The rear wall of an office file cabinet 1000 mm high. It squares the case, steadies a ballast plate and takes the wall fixings. Heights are from the floor, widths from the middle.

- Side walls: inner faces 900.4 mm apart. Each has a 20 mm flange behind this part, to which it is joined.
- Base and top have flanges against its front face, from 4 to 48 mm and from 982 to 1000 mm.
- The ballast is 12 mm thick and stands on the base. It has M5 threads 300 mm left and right, 218 mm up, and its rear face is 3 mm ahead of this part's front face.
- The M5 button heads are 9.5 mm wide and 2.75 mm high. The cabinet stands flat against a wall, so they may not project.
- Wall studs are 406 mm apart; their 6 mm screws sit 960 mm up and hold 100 N each.
- Yearly need: 20,000.

The wall works mostly in its own plane, so 0.8 mm DC01 is enough. It stays flat, with no folded edge, because the flanges of the sides, base and top already stiffen its rim. It is 898.8 mm wide, which leaves 0.8 mm to each side wall, and 996 mm high.

The ballast screws set the only formed features. Two dimples are embossed 3 mm toward the plate. Their crowns bridge the 3 mm gap and bear on it, and the 2.75 mm heads sink into the hollows behind. The hollow is 14 mm wide at its floor for a 9.5 mm head. The 6.5 mm holes give an M5 screw 1.5 mm of play to find its thread.

Two 6.5 mm holes, 203 mm either side of the middle, meet the studs. At 960 mm they lie below the top's flange, so the wall screws pass through one sheet.

The holes are pierced and the dimples embossed before the sheet is blanked from coil.

The model, in FreeCAD:

```python
"""Back. z = 0 is its lower edge, 4 mm above the floor; y = 0 is its front face, and -y points forward."""

import FreeCAD as App
import Part
from FreeCAD import Vector

PANEL_T = 0.8
WIDTH = 902
HEIGHT = 1000
FLOOR_GAP = 4
BASE_RAIL = 44
WALL_X = WIDTH / 2 - PANEL_T
WEIGHT_X = (-300, 300)
WEIGHT_Z = 170
M5_CLEAR = 6.5
DIMPLE_D, DIMPLE_H = 14, 3  # these sink the screws' heads in the back
ANCHOR_D, ANCHOR_X, ANCHOR_Z = 6.5, (-203, 203), 960  # for two screws into wall studs at 16 inch centres

FORWARD = Vector(0, -1, 0)


def dimples(sheet, t, d, h, hole, places):
    """Raises a pierced dimple from the sheet's face at each place, towards -y."""
    raised = [Part.makeCone(d / 2 + h, d / 2, h, Vector(x, 0, z), FORWARD) for x, z in places]
    hollows = [cone.translated(Vector(0, t, 0)) for cone in raised]
    holes = [Part.makeCylinder(hole / 2, t + h, Vector(x, t, z), FORWARD) for x, z in places]
    return sheet.fuse(raised).cut(hollows).cut(holes)


back = Part.makeBox(
    2 * (WALL_X - PANEL_T), PANEL_T, HEIGHT - FLOOR_GAP, Vector(-(WALL_X - PANEL_T), 0, 0)
)
back = dimples(back, PANEL_T, DIMPLE_D, DIMPLE_H, M5_CLEAR, [(x, BASE_RAIL + WEIGHT_Z) for x in WEIGHT_X])
anchors = [
    Part.makeCylinder(ANCHOR_D / 2, 4 * PANEL_T, Vector(x, 2 * PANEL_T, ANCHOR_Z - FLOOR_GAP), FORWARD)
    for x in ANCHOR_X
]

result = back.cut(anchors)
Part.show(result)
```
